A 1/2 inch fluoropolymer tube, 12.7 mm outside with 1.6 mm walls, ends in a flare that must be pulled tight onto a pump's connector; this part does the pulling. Measured back from the connector's tip, a 45 degree cone grows from 11 to 14 mm across in the first 1.5 mm, a 3/4-20 UNEF thread starts at 10 mm, and a hexagon's face lies at 24.5 mm. Acid at up to 7 bar pushes on the flare with about 110 N. Leaks and fumes wet the outside, metal is barred, and it is tightened by spanner beside an identical joint 57 mm away. The yearly need is 600.

Acid may creep out along the flare, so this is PTFE like the wetted parts, turned from bar and milled to a hexagon.

Inside, a 45 degree cone matches the connector's and squeezes the flare evenly between the two. It narrows to a 13 mm bore, which passes the 12.7 mm tube with 0.15 mm a side. The thread is 13 mm deep. With a 1.6 mm tube wall in the joint the nut sits about 2.3 mm further out than cone on cone, and its open end still stays clear of the connector's hexagon as it is tightened.

The hexagon is 25 mm across flats, which leaves 3 mm of PTFE over the thread, and its 28.5 mm corners leave ample spanner room at 57 mm spacing. The nut is 24 mm long. Its corners are bevelled and the bore's mouth is chamfered, so it does not cut the tube.

The model, in build123d:

```python
"""Flare nut, from its open end at z = 0 up to the end where the tube enters.

FLARE_END and FLARE_NUT_AT count from the pump's face, 39 mm behind the connector's tip. Cone on cone, that tip lies at z = 21.
"""

from math import radians, tan
from build123d import *

NPT_1_8, NPT_1_4, NPT_3_8 = (10.24, 0.941), (13.61, 1.411), (17.05, 1.411)  # NPT to ASME B1.20.1, at the hand-tight plane, which is the port's face
PIPE_DRILLS = {NPT_1_8: 8.75, NPT_1_4: 11.5, NPT_3_8: 14.9}  # up to 0.4 over the standard's, which blunts the crests but leaves the flanks
FLARE_THREAD = (19.05, 1.27)  # 3/4-20 UNEF
EDGE = 0.5  # lead-in chamfers
FLARE_D = 14
FLARE_END = 39
FLARE_NUT_AT, FLARE_NUT_L, FLARE_NUT_AF, FLARE_NUT_D = 18, 24, 25, 28.5
NOSE_D, NOSE_L, NUT_BEVEL, FLARE_NUT_BORE = 24, 2.5, 1.5, 13
FLARE_NUT_TAP, FLARE_CONE = 13, 1.5
CONE_APEX = FLARE_END - FLARE_CONE + FLARE_D / 2 - FLARE_NUT_AT
Z = Vector(0, 0, 1)


def turned(*points, mode=Mode.ADD):
    """Revolves an outline of (diameter, z) corners about z."""
    with BuildSketch(Plane.XZ) as outline:
        Polygon(*[(d / 2, z) for d, z in points], align=None)
    revolve(outline.sketch, Axis.Z, mode=mode)


def hole(at, way, d, depth, point=True):
    """A hole from its mouth inward, with a drill's point or a flat floor."""
    tip = d / 2 / tan(radians(59)) if point else 0
    plane = Plane(at, z_dir=way)
    with BuildSketch(Plane(at, x_dir=plane.x_dir, z_dir=-plane.y_dir)) as half:
        Polygon((0, 0), (d / 2, 0), (d / 2, depth), (0, depth + tip), align=None)
    revolve(half.sketch, Axis(at, way), mode=Mode.SUBTRACT)


def core(thread):
    """The tap drill."""
    return PIPE_DRILLS.get(thread, round(thread[0] - thread[1], 1))


def lead(thread):
    """The room under a tap's tip."""
    return round(1.6 * thread[1], 1)


def tapped(at, way, thread, depth):
    hole(at, way, core(thread), depth + lead(thread), point=False)
    hole(at, way, thread[0], depth, point=False)


def flats(af, z0, z1):
    with BuildSketch(Plane.XY.offset(z0)) as waste:
        Circle(af)
        RegularPolygon(af / 2, 6, major_radius=False, mode=Mode.SUBTRACT)
    extrude(waste.sketch, z1 - z0, mode=Mode.SUBTRACT)


hex_end = FLARE_NUT_L - NOSE_L
with BuildPart() as nut:
    turned((0, 0), (NOSE_D, 0), (FLARE_NUT_D, NUT_BEVEL), (FLARE_NUT_D, hex_end - NUT_BEVEL), (NOSE_D, hex_end),
           (NOSE_D, FLARE_NUT_L), (0, FLARE_NUT_L))
    flats(FLARE_NUT_AF, 0, hex_end)
    # The cone squeezes the flared tube onto the connector's nose
    room = core(FLARE_THREAD)
    turned((0, 0), (room, 0), (room, CONE_APEX - room / 2), (FLARE_NUT_BORE, CONE_APEX - FLARE_NUT_BORE / 2),
           (FLARE_NUT_BORE, FLARE_NUT_L), (0, FLARE_NUT_L), mode=Mode.SUBTRACT)
    tapped((0, 0, 0), Z, FLARE_THREAD, FLARE_NUT_TAP)
    chamfer(nut.edges().filter_by(GeomType.CIRCLE).group_by(Axis.Z)[-1], EDGE)

result = nut.part
```
